In a three-phase tap switch, one conductor joins the three main contacts to form the star point. It is clamped on three M8 studs, 200 mm apart in a vertical line, each 16 mm long beyond its shoulder; nut and washer take 10 mm, and the washer is 18 mm wide.

Two resistor wires per phase, 3.7 mm thick, come to its two edges and are soldered on 78 mm below each stud. Each contact brings 66 A, or 0.94 kA for 2 s in a fault. The contacts are pressed by 55 N springs and may stand a few tenths of a millimetre out of line. Other parts leave 22 mm free on either side of the stud line. It works in hot oil; 100 are wanted yearly.

Copper bar of 20 × 4 mm covers the washers and stays well inside the 44 mm gap. With nut and washer it uses 14 mm of the 16 mm studs.

The weakest section is at an 8.4 mm stud hole: 4 × (20 − 8.4) = 46 mm². That is 1.4 A/mm² at full load, and 0.94 kA for 2 s warms it only about 5 K.

Being thin also helps the contacts. If the middle one stands 0.3 mm out of line, bending the bar over 400 mm takes about 3 N, little beside the 55 N spring.

The bar is 502 mm long. It runs 12 mm past the top hole and 90 mm below the bottom one, because the lowest pair of wires joins there. It needs sawing and three drilled holes.

The model, in FreeCAD:

```python
"""Star bar."""

import FreeCAD as App
import Part
from FreeCAD import Vector

PHASE_ZS = (1250, 1450, 1650)
STAR_BAR_W = 20
STAR_BAR_T = 4
STAR_JOINT_DROP = 78
STAR_BAR_END = 12


def make_star_bar():
    ys = [z - PHASE_ZS[1] for z in PHASE_ZS]
    y0 = ys[0] - STAR_JOINT_DROP - STAR_BAR_END
    y1 = ys[-1] + STAR_BAR_END
    bar = Part.makeBox(STAR_BAR_W, y1 - y0, STAR_BAR_T, Vector(-STAR_BAR_W / 2, y0, 0))
    holes = [Part.makeCylinder(8.4 / 2, STAR_BAR_T + 2, Vector(0, y, -1)) for y in ys]
    return bar.cut(holes)


result = make_star_bar()
Part.show(result)
```
